Five lap joints in a small wooden horse, four in the legs and one at the tail, turn on identical pins. Starting from the floor of a 4.6 mm counterbore in the first piece, the joint is 8.15 mm thick: first wood with a 3.1 hole, where the pin stays fixed, then a nylon washer, then the second piece with a 3.2 hole and a 4.6 counterbore of its own. The second piece must turn freely on the pin however hard the joint is done up, and must come off from its own side with a small screwdriver. Side load is about 3 N in the legs and 20 N at the tail, with brief peaks near 25 N. The joints run dry indoors, and 2,500 pins are needed a year.

The joint must not bind when someone tightens it, so the pin itself sets the play. It is 3 mm across and 8.4 long under the head, 0.25 more than the 8.15 stack. An M2 screw in its end pulls up on steel, not on wood, and its 4 mm head keeps the second piece on.

The thread is 6.5 deep, which leaves room beyond a 5 mm screw. It leaves a wall of 0.5 mm, enough for 25 N across the pin. At the other end a head of 4.2 x 0.7 sits in the counterbore and takes any outward pull on the joint, so the glue in the 3.1 hole only has to stop the pin turning and hold it against the push of the screwdriver.

I turn it from 303 stainless, which cuts freely, needs no plating and stays smooth against wood. The rims get 0.15 chamfers for easy entry.

The part in CadQuery (millimetres):

```python
"""Knee pin. Tapped M2."""

import cadquery as cq

KNEE_PIN_D = 3
KNEE_PIN_L = 8.4
KNEE_HEAD_D = 4.2
KNEE_HEAD_T = 0.7
TAPPED = {"M2": 6.5, "M3": 8}  # depths
BREAK = 0.3  # twice the chamfer of this pin's ends

head = cq.Workplane("XY").circle(KNEE_HEAD_D / 2).extrude(-KNEE_HEAD_T)

pin = (
    cq.Workplane("XY")
    .circle(KNEE_PIN_D / 2)
    .extrude(KNEE_PIN_L)
    .union(head)
    .faces("<Z or >Z")
    .edges()
    .chamfer(BREAK / 2)
    .faces(">Z")
    .workplane(origin=(0, 0, KNEE_PIN_L))
    .hole(2, TAPPED["M2"])
)

result = pin
```
